A robot's main cable bundle, 34 mm thick, rises through the hollow upright axis and twists as the robot turns. Just above the deck it must be held exactly on that axis.

Measured from the axis, at deck level:

- The cable opening is 86 mm across, in a steel sleeve of 100 mm outside diameter that ends 1 mm below the deck.
- A machined flat runs from 16 to 112 mm out, 88 mm wide. It can be tapped outside the sleeve.
- The bundle sits in a rubber-lined clip, 15 mm wide. Its centre stands 19.8 mm off the face that carries the clip; the clip's M6 screw lies 26 mm to one side of that centre, and its tab ends 7 mm beyond the screw.
- Clip height: 50 to 60 mm above the deck.
- A fitter may tug the bundle with 300 N.

Yearly need: 400.

The clip needs an upright face 19.8 mm from the axis, but the nearest metal that can be tapped lies beyond the sleeve, 50 mm out. An angle with a long foot bridges that gap: the leg stands beside the bundle, and two M8 screws hold the foot 62 mm behind the leg's face.

A 300 N pull along the bundle acts 82 mm from those screws, so 24.5 N m bends the foot. Across the two holes, 58 mm of 4.76 mm sheet has a modulus of 219 mm³, which gives 112 MPa. S355 carries that easily.

The clip's hole is 54 mm up and 26 mm off the middle, which centres the bundle on the bracket. The clip's tab ends 33 mm out, so the width is 76 mm. One laser-cut blank with one bend of 6 mm inside radius makes it; the free corners are rounded for the hands and the cables.

The part in build123d (millimetres):

```python
"""Axis bracket."""

import math
from collections import namedtuple
from typing import NamedTuple
from build123d import *

STOCK = 4  # on cast faces that are machined
THICK = 4.76
Thread = namedtuple("Thread", "pitch core clear head key sink")
METRIC = {3: Thread(0.5, 2.5, 3.4, 5.5, 2.5, 6.5), 4: Thread(0.7, 3.3, 4.5, 7, 3, 8), 5: Thread(0.8, 4.2, 5.5, 8.5, 4, 10), 6: Thread(1, 5, 6.6, 10, 5, 11),
          8: Thread(1.25, 6.8, 9, 13, 6, 15), 10: Thread(1.5, 8.5, 11, 16, 8, 18), 12: Thread(1.75, 10.2, 13.5, 18, 10, 20),
          16: Thread(2, 14, 17.5, 24, 14, 26), 24: Thread(3, 21, 25, 36, 36, 48)}
BASE_BUNDLE = 34
CLIP_GRIP = 2.2


def top(z, x=0, y=0):
    return Plane((x, y, z), x_dir=(1, 0, 0), z_dir=(0, 0, 1))


def front(x, y=0, z=0):
    return Plane((x, y, z), x_dir=(0, 1, 0), z_dir=(1, 0, 0))


def turned(profile, plane=Plane.XY):
    """A body of revolution about the plane's normal, from corners (r, z) or (r, z, fillet)."""
    with BuildPart() as round_body:
        with BuildSketch(Plane.XZ) as half:
            with BuildLine():
                Polyline([p[:2] for p in profile], close=True)
            make_face()
            for r, z, radius in (p for p in profile if len(p) == 3):
                fillet(half.vertices().sort_by_distance((r, z, 0))[0], radius)
        revolve(axis=Axis.Z)
    return plane.location * round_body.part


class Holes(NamedTuple):
    """Drilled holes of full diameter down to depth; kind is drill, ream, tap or flat."""
    on: Plane
    at: list
    d: float
    depth: float
    kind: str = "drill"
    thread: tuple = ()  # size, pitch, depth

    def cutters(self):
        r = self.d / 2
        wall = [(r, -self.thread[2]), (self.thread[0] / 2, -self.thread[2]), (self.thread[0] / 2, 0.2)] if self.thread else [(r, 0.2)]
        hole = turned([(0, -self.depth - (0 if self.kind == "flat" else 0.6 * r)), (r, -self.depth), *wall, (0, 0.2)])
        return [self.on.location * Pos(*p) * hole for p in self.at]


def tapped(on, at, m, engaged, pitch=0):
    core = m - pitch if pitch else METRIC[m].core
    pitch = pitch or METRIC[m].pitch
    depth = math.ceil(engaged + 2 * pitch)
    return Holes(on, at, core, math.ceil(depth + 2 * pitch), "tap", (m, pitch, depth))


def spotfaced(on, at, d, above=STOCK + 2):
    return Holes(on.offset(above), at, d, above, "flat")


class Bolts(NamedTuple):
    """A screwed joint on the face of its tapped piece; the heads bear grip above that face."""
    on: Plane
    at: list
    m: int
    length: float
    grip: float

    def tapped(self):
        return tapped(self.on, self.at, self.m, self.length - self.grip)

    def clear(self, face=Plane.XY):
        """The holes in the clamped piece, in which the joint lies on face."""
        return Holes(face.offset(self.grip), self.at, METRIC[self.m].clear, self.grip + 1)

    def sunk(self, above, face=Plane.XY):
        return spotfaced(face.offset(self.grip), self.at, METRIC[self.m].sink, above)


class Clip(NamedTuple):
    """A P-clip on a face; its bundle runs along the plane's y."""
    on: Plane
    d: float
    length: float = 12
    sheet: float = 0  # on sheet of this thickness, its screw goes through into a lock nut

    @property
    def bolt(self):
        return Bolts(self.on, [(clip_reach(self.d), 0)], 6, self.length, CLIP_GRIP)

    def hole(self, face=Plane.XY):
        """Its screw's hole in a sheet that lies on face."""
        return [tuple(face.to_local_coords(self.on.from_local_coords(self.bolt.at[0])))[:2]], METRIC[6].clear

    def features(self, above=STOCK + 2):
        return [spotfaced(self.on, [(self.d / 4 + 2, 0)], 50, above), self.bolt.tapped()]


def clip_reach(d):
    return d / 2 + 9


class Angle(NamedTuple):
    """A bracket with one bend: its foot lies on z = 0 toward -x, and its leg's outer face stands on x = 0."""
    foot: float
    leg: float
    width: float
    foot_holes: list
    screw: int
    leg_holes: list  # (y, z)
    leg_screw: int = 6
    t: float = THICK
    radius: float = 6

    def bolts(self, on, length):
        return Bolts(on, self.foot_holes, self.screw, length, self.t)

    def clip(self, on, d, turn=0):
        """The clip on the leg's first hole; its bundle runs up the leg unless it is turned."""
        return Clip(Plane(on.location * front(0, *self.leg_holes[0]).location * Rot(0, 0, turn) * Pos(-clip_reach(d), 0)), d, 16, self.t)


AXIS_BRACKET = Angle(85, 72, 76, [(-62, -22), (-62, 22)], 8, [(clip_reach(BASE_BUNDLE), 54)])


def on(frame, plane):
    return frame * plane.location


a = AXIS_BRACKET

with BuildPart() as bracket:
    with BuildSketch(Plane.XZ) as side:
        Polygon((-a.foot, 0), (0, 0), (0, a.leg), (-a.t, a.leg), (-a.t, a.t), (-a.foot, a.t), align=None)
        fillet(side.vertices().sort_by_distance((-a.t, a.t, 0))[0], a.radius)
        fillet(side.vertices().sort_by_distance((0, 0, 0))[0], a.radius + a.t)
    extrude(amount=a.width / 2, both=True)
    fillet(bracket.edges().filter_by(Axis.Z).group_by(Axis.X)[0] + bracket.edges().filter_by(Axis.X).group_by(Axis.Z)[-1], a.radius)
    with Locations(top(a.t)), Locations(a.foot_holes):
        Hole(METRIC[a.screw].clear / 2, a.t + 1)
    with Locations(front(0)), Locations(a.leg_holes):
        Hole(METRIC[a.leg_screw].clear / 2, a.t + 1)

result = bracket.part
```
